The delivery hose of a drum pump, about 20 mm thick and up to 5 kg, is hung on the rear of a trolley's upright handle, and jolts can double that to 100 N. Measured from the point on the 25 mm tube's rear surface where this piece is fixed for good, the handle's horizontal run passes overhead with its underside 137 mm up, and the user's knuckles need 30 mm below it. A square collar that slides on the tube with 0.5 mm of play all round comes up from below and should be stopped here; the yearly need is 3,000.

The hose needs a trough to lie in, a steep side to keep it there and an open end to load it by. An 8 mm S235 rod bent in one plane gives all three. It leaves the tube level for 16 mm, climbs 25 mm at 35°, then 48 mm at 85°, and ends with 31 mm leaning out at 55° to lead the hose in. About 32 mm is clear between tube and steep side.

The tip is 58 mm behind the tube and 88 mm up, which leaves more than 30 mm for knuckles under the handle. If all 100 N hangs at the tip, the root sees 5.8 N m on 50 mm³, or 116 MPa.

All bends share one radius, 8 mm inside, so the wire bender needs a single tool. Both ends are chamfered by 1 mm: the outer for hands, the inner as room for the weld. The level root stands in the collar's way and ends its travel.

The part in FreeCAD (millimetres):

```python
"""Prong."""

import math

import FreeCAD as App
import Part
from FreeCAD import Vector

ROD_D, ROD_R, ROD_CHAMFER = 8, 12, 1
PRONG_LEGS = [(16, 0), (25, 35), (48, 85), (31, 55)]


def bent(legs, radius, d):
    """Rod, bent in the YZ plane from the origin."""
    corners = [Vector(0, 0, 0)]
    directions = []
    for length, slope in legs:
        a = math.radians(slope)
        directions.append(Vector(0, math.cos(a), math.sin(a)))
        corners.append(corners[-1] + directions[-1] * length)

    edges = []
    start = corners[0]
    for corner, u, v in zip(corners[1:-1], directions, directions[1:]):
        half = u.getAngle(v) / 2
        setback = radius * math.tan(half)
        inward = (v - u).normalize()
        arc_start = corner - u * setback
        arc_mid = corner + inward * (radius / math.cos(half) - radius)
        arc_end = corner + v * setback
        edges.append(Part.LineSegment(start, arc_start).toShape())
        edges.append(Part.Arc(arc_start, arc_mid, arc_end).toShape())
        start = arc_end
    edges.append(Part.LineSegment(start, corners[-1]).toShape())

    path = Part.Wire(edges)
    profile = Part.Wire(Part.makeCircle(d / 2, corners[0], directions[0]))
    return path.makePipeShell([profile], True, False)


rod = bent(PRONG_LEGS, ROD_R, ROD_D)
ends = [f for f in rod.Faces if isinstance(f.Surface, Part.Plane)]
prong = rod.makeChamfer(ROD_CHAMFER, [e for f in ends for e in f.Edges])

result = prong
Part.show(result)
```
